- Shows minutes of table rotation on the handwheel shaft of a rotary table. One turn of the shaft is 4° of table.
- The operator frees it by hand, turns it to zero and locks it again, many times a shift.
- Datum: the shaft's axis and the outer face of the fixed vernier flange, 132 mm across.
- From that face outwards:
  - 0 to 10 mm: lock nut, 32 mm across, turning with the shaft
  - 12 mm: shoulder where the shaft drops from 20 to 17.97 mm
  - 54 mm: hub of the handwheel
- Locking: knurled thumb screw M6 × 12, with a collar and a 24 mm head.
- The vernier splits 1′ into 10″, so the lines must be fine and close to it.
- No load but the grip of fingers; coolant and chips.
- Quantity: 40 a year.

One shaft turn is 4°, or 240′, so the drum has 240 lines at 1.5°. At 132 mm diameter they stand 1.7 mm apart, and a 10″ step is 0.29 mm. They are engraved as vees 0.24 mm wide, in three lengths for counting.

On a drum without figures, zero looks like the other 23 long lines and minutes must be counted out. So each long line bears its figure, 0 to 230 in tens, 3 mm high and rising anticlockwise as seen from the handwheel; the drum has 9 mm free beyond the lines. The figures stand upright for the operator at the handwheel, 1.3 mm clear of the lines, and are engraved up to 0.25 mm deep.

The drum starts 0.3 mm from the vernier and matches its diameter, so the lines of both meet without a step.

A recess 36 mm wide and 11.8 mm deep covers the lock nut. Behind it an 18 mm bore runs on the 17.97 mm shaft. Shoulder and handwheel leave the dial 0.3 mm of end play in all, so it turns freely once released.

The hub is 36 mm across and fills the space up to the handwheel. That leaves room for fingers at the thumb screw, whose thread has 9 mm of wall to hold in.

Drum and bore are turned in one chucking, so the scale runs true. The C45 is plated against coolant.

The part in CadQuery (millimetres):

```python
"""Dial. z runs along the shaft towards the handwheel; the vernier flange's outer face lies at z = 252."""

import cadquery as cq

DIAL_D = 132
FLANGE_END = 252
DIAL_END = 268
HUB_START = 306
LINE_DEPTH = 0.12
EDGE = 0.5

DIAL_START, DIAL_SCREW_Z, DIAL_HUB_D = FLANGE_END + 0.3, 290, 36  # hub and thumb screw
HUB_END = HUB_START - 0.2
SHOULDER_D, SHOULDER_END = 56, DIAL_END + 6
RECESS_D, RECESS_END = 36, FLANGE_END + 12.1
BORE_D = 18
FIGURE_SIZE, FIGURE_DEPTH, FIGURE_Z = 4.2, 0.25, DIAL_START + 8.5  # type of size 4.2 has figures 3 mm high

outside = [
    (DIAL_D / 2 - EDGE, DIAL_START),
    (DIAL_D / 2, DIAL_START + EDGE),
    (DIAL_D / 2, DIAL_END - EDGE),
    (DIAL_D / 2 - EDGE, DIAL_END),
    (SHOULDER_D / 2, DIAL_END),
    (SHOULDER_D / 2, SHOULDER_END - EDGE),
    (SHOULDER_D / 2 - EDGE, SHOULDER_END),
    (DIAL_HUB_D / 2, SHOULDER_END),
    (DIAL_HUB_D / 2, HUB_END - EDGE),
    (DIAL_HUB_D / 2 - EDGE, HUB_END),
]
inside = [
    (BORE_D / 2 + EDGE, HUB_END),
    (BORE_D / 2, HUB_END - EDGE),
    (BORE_D / 2, RECESS_END + EDGE),
    (BORE_D / 2 + EDGE, RECESS_END),
    (RECESS_D / 2, RECESS_END),
    (RECESS_D / 2, DIAL_START + EDGE),
    (RECESS_D / 2 + EDGE, DIAL_START),
]


def graduation(count, start, step, lengths=(5.5, 4.5, 3)):
    return [(start + k * step, lengths[0 if k % 10 == 0 else 1 if k % 5 == 0 else 2]) for k in range(count)]


def tick(r, z, angle, length):
    """A vee of 90 degrees, to engrave a drum of radius r, along z from its edge."""
    return (
        cq.Workplane("XY", origin=(0, 0, z))
        .polyline([(r + LINE_DEPTH, -2 * LINE_DEPTH), (r - LINE_DEPTH, 0), (r + LINE_DEPTH, 2 * LINE_DEPTH)])
        .close()
        .extrude(length)
        .rotate((0, 0, 0), (0, 0, 1), angle)
        .val()
    )


def figure(r, z, angle, minutes):
    """A long line's figure, to engrave a drum of radius r, with its middle at z and its foot towards the handwheel."""
    return (
        cq.Workplane(cq.Plane((r - FIGURE_DEPTH, 0, z), (0, -1, 0), (1, 0, 0)))
        .text(str(minutes), FIGURE_SIZE, 2 * FIGURE_DEPTH)
        .rotate((0, 0, 0), (0, 0, 1), angle)
        .val()
    )


DIAL_TICKS = graduation(240, 0, 1.5)  # minutes of the faceplate

dial = cq.Workplane("XZ").polyline(outside + inside).close().revolve(360, (0, 0, 0), (0, 1, 0))

# lock screw
lock_screw = cq.Workplane("XZ", origin=(0, -DIAL_HUB_D / 2, DIAL_SCREW_Z)).circle(6 / 2).extrude(-12)
dial = dial.cut(lock_screw)

# figures, 0 to 230 in tens
figures = cq.Workplane("XY").newObject([figure(DIAL_D / 2, FIGURE_Z, a, k) for k, (a, _) in enumerate(DIAL_TICKS) if k % 10 == 0])
dial = dial.cut(figures)

ticks = cq.Workplane("XY").newObject([tick(DIAL_D / 2, DIAL_START, a, length) for a, length in DIAL_TICKS])
result = dial.cut(ticks)
```
